Air at up to 950 Pa from a small bellows reaches a whistle through this body, which also holds the valve that makes the notes; 300 a year. From the point where the bellows' centre line meets the body's front face on the base plate (x right, y rearward, z up), two air ducts arrive at x ±4.1, z 3.2 through 1.9 mm tubes reaching 2.8 in; a 5.3 mm whistle tube with a 0.4 mm² windway joins at x 15, z 3.2; and a lever pushes a 0.915 mm valve stem 1 mm to the left along y 4.6, z 3.2, from the right of x 19. M1.6 screws come up 2.4 mm at x −6.5 and 14, y 7.8, leather hinges flex against the front at x ±2.1 and −9.3 to −6.1, a leaf spring needs an M3 screw on the left end at y 4.6, z 3.2, and the space is 15 mm high.

A solid brass block with drilled passages has no seams to leak. It is sawn from 10 × 6.5 mm bar, 29.7 long, and milled.

A 2.5 mm trunk runs in from the left end to a flat shoulder at x 11, the valve's seat. Beyond it a 1.6 mm hole leads on. Round the stem that leaves 1.35 mm², over three times the windway. The trunk's mouth is tapped M3, so the leaf spring's screw is also its plug.

Two 2 mm ports from the front take the tubes. The whistle has a socket 5.35 wide and 2 deep, with a 1.5 mm passage behind it.

The stem runs in a reamed 1 mm hole that guides it over about 2.7 mm. Its 0.04 mm gap leaks about 0.4 cm³/s, and only while a note sounds. Two grooves 0.6 deep in the front face give the leather room to flex. Two M1.6 holes from below are 3.4 deep.

The model, in OpenSCAD:

```openscad
/* Air chest. The solid's origin is its front left bottom corner, 11 to the left of the brief's datum.
The constants are in the whole product's coordinates, where that datum is (-32, 13.4, 6). */

$fn = 96;
eps = 0.01;

PLATE_T = 1.6;
BASE_Z = 4.4;
BASE_TOP = BASE_Z + PLATE_T;
BELLOWS_X = -32;
BELLOWS_Y = 13.3;
HINGE_ROOM = 0.6;
CHEEK_T = 4;
PUMP_BOARD_T = 3;
HINGE_T = 0.1;
CHEEK_OFF = PUMP_BOARD_T / 2 + HINGE_ROOM;
PORT_XS = [for (side = [-1, 1]) BELLOWS_X + side * (CHEEK_OFF + CHEEK_T / 2)];
CHEST_X = -43;
CHEST_L = 29.7;
CHEST_D = 10;
CHEST_H = 6.5;
AIR_Z = 9.2;
TRUNK_Y = 18;
SEAT_X = -21;
CHEST_Y = BELLOWS_Y + HINGE_T;
CHEST_SCREWS = [[-38.5, 21.2], [-18, 21.2]];
HINGE_GROOVES = [ // x, width
    [BELLOWS_X - CHEEK_OFF, 2 * CHEEK_OFF],
    [BELLOWS_X - CHEEK_OFF - CHEEK_T - 3.2, 3.2],
];
HINGE_GROOVE_DEEP = 0.6;
WHISTLE_X = -17;
WHISTLE_D = 5.3;
WHISTLE_IN = 2;

// Rotations that turn +z to the way a hole goes
RIGHT = [0, 90, 0];
LEFT = [0, -90, 0];
BACK = [-90, 0, 0];
UP = [0, 0, 0];

CHEST_AT = [CHEST_X, CHEST_Y, BASE_TOP];
CHEST_HOLES = [ // at, way, d, depth, kind
    [[CHEST_X, TRUNK_Y, AIR_Z], RIGHT, 2.5, SEAT_X - CHEST_X, "flat"],
    [[CHEST_X, TRUNK_Y, AIR_Z], RIGHT, 3, 5, "tap"],
    [[SEAT_X, TRUNK_Y, AIR_Z], RIGHT, 1.6, 4.8, "drill"],
    [[WHISTLE_X, CHEST_Y, AIR_Z], BACK, WHISTLE_D + 0.05, WHISTLE_IN, "flat"],
    [[CHEST_X + CHEST_L, TRUNK_Y, AIR_Z], LEFT, 1, 3.5, "ream"],
    [[WHISTLE_X, CHEST_Y, AIR_Z], BACK, 1.5, TRUNK_Y - CHEST_Y, "drill"],
    for (x = PORT_XS) [[x, CHEST_Y, AIR_Z], BACK, 2, TRUNK_Y - CHEST_Y, "drill"],
    for (p = CHEST_SCREWS) [[p[0], p[1], BASE_TOP], UP, 1.6, 3.4, "tap"],
];

module rod(d, length) {
    translate([0, 0, -eps])
        cylinder(d = d, h = length + eps);
}

// A blind hole with the drill's point.
module drilled(d, depth) {
    rotate_extrude()
        polygon([[0, -eps], [d / 2, -eps], [d / 2, depth], [0, depth + 0.3 * d]]);
}

difference() {
    cube([CHEST_L, CHEST_D, CHEST_H]);

    // room for the leather hinges to flex
    for (groove = HINGE_GROOVES)
        translate([groove[0] - CHEST_X, -eps, -eps])
            cube([groove[1], HINGE_GROOVE_DEEP + eps, CHEST_H + 2 * eps]);

    for (hole = CHEST_HOLES)
        translate(hole[0] - CHEST_AT)
            rotate(hole[1])
                if (hole[4] == "flat")
                    rod(hole[2], hole[3]);
                else
                    drilled(hole[2], hole[3]);
}
```
